The cross beam of a sheet-machining gantry rests on two seats, each 238 mm wide and centred 1297 mm from the middle, and carries a 117 kg head that may stand anywhere between them and cuts with 1.2 kN sideways. From the beam's upper front edge, one guide rail's pad lies on top, 41 mm back, and another on the front, 270 mm down, both 51 mm wide; a rack pad and switch targets take up the top as far back as 186 mm, and a cable tray hangs on the rear face from six M6 screws, 120 mm down, 470 mm apart and centred 60 mm to the near side of the middle. It should bend less than 0.05 mm under the cut, it is closed at its ends and stress-relieved after welding, and 60 are needed a year.

Stiffness decides this part. A steel tube 203.2 mm deep and 304.8 mm high, with a 7.94 mm wall, has I = 53 x 10⁶ mm⁴ against sideways bending, its rounded corners counted. Over 2594 mm, 1.2 kN at the middle bends it 0.04 mm; the same tube in aluminium would reach 0.12 mm. The head's weight adds about 0.02 mm of sag.

The depth also gives the top face room for rail, rack and targets, and the height gives the front rail its place. Being closed, the section resists the twist of a head that hangs in front.

It is S235, sawn to 2827.3 mm; its end caps bring it out over the seats. A 6.5 mm breather in the underside lets air out during stress relief. The tray's six M6 threads are tapped straight into the wall after welding.

The part in CadQuery (millimetres):

```python
"""Gantry beam. The origin is the middle of the tube, with x to the rear, z up and the near side at -y; BEAM_Z (the underside) and Y_TRAY_SCREW_Z are heights over the floor."""

import cadquery as cq

WALL = 6.35
HEAVY_WALL = 7.94
BREATHER_D = 6.5


def row(count, pitch, middle=0.0):
    return [middle + (k - (count - 1) / 2) * pitch for k in range(count)]


BEAM_Z = 1000
BEAM_W = 203.2
BEAM_H = 304.8
BEAM_HALF = 1420
Y_TRAY_SCREW_YS, Y_TRAY_SCREW_Z = row(6, 470, -60), 1185
DOWN = (0, 0, -1)
AFT = (1, 0, 0)


def tube(plane, width, height, wall, length):
    """Hollow section, half of its length to each side of the plane."""
    section = (
        cq.Sketch()
        .rect(width, height)
        .vertices()
        .fillet(2 * wall)
    )
    bore = (
        cq.Sketch()
        .rect(width - 2 * wall, height - 2 * wall)
        .vertices()
        .fillet(wall)
    )
    outside = cq.Workplane(plane).placeSketch(section).extrude(length / 2, both=True)
    inside = cq.Workplane(plane).placeSketch(bore).extrude(length / 2, both=True)
    return outside.cut(inside)


def drilled(body, plane, points, d, depth):
    """Round holes; one at a thread's major diameter is tapped right through."""
    return body.cut(cq.Workplane(plane).pushPoints(points).circle(d / 2).extrude(-depth))


beam = tube("XZ", BEAM_W, BEAM_H, HEAVY_WALL, 2 * (BEAM_HALF - WALL))

underside = cq.Plane(origin=(0, 0, -BEAM_H / 2), xDir=(1, 0, 0), normal=DOWN)
beam = drilled(beam, underside, [(0, 0)], BREATHER_D, HEAVY_WALL)

rear = cq.Plane(origin=(BEAM_W / 2, 0, 0), xDir=(0, 1, 0), normal=AFT)
beam = drilled(beam, rear, [(y, Y_TRAY_SCREW_Z - BEAM_Z - BEAM_H / 2) for y in Y_TRAY_SCREW_YS], 6, HEAVY_WALL)

result = beam
```
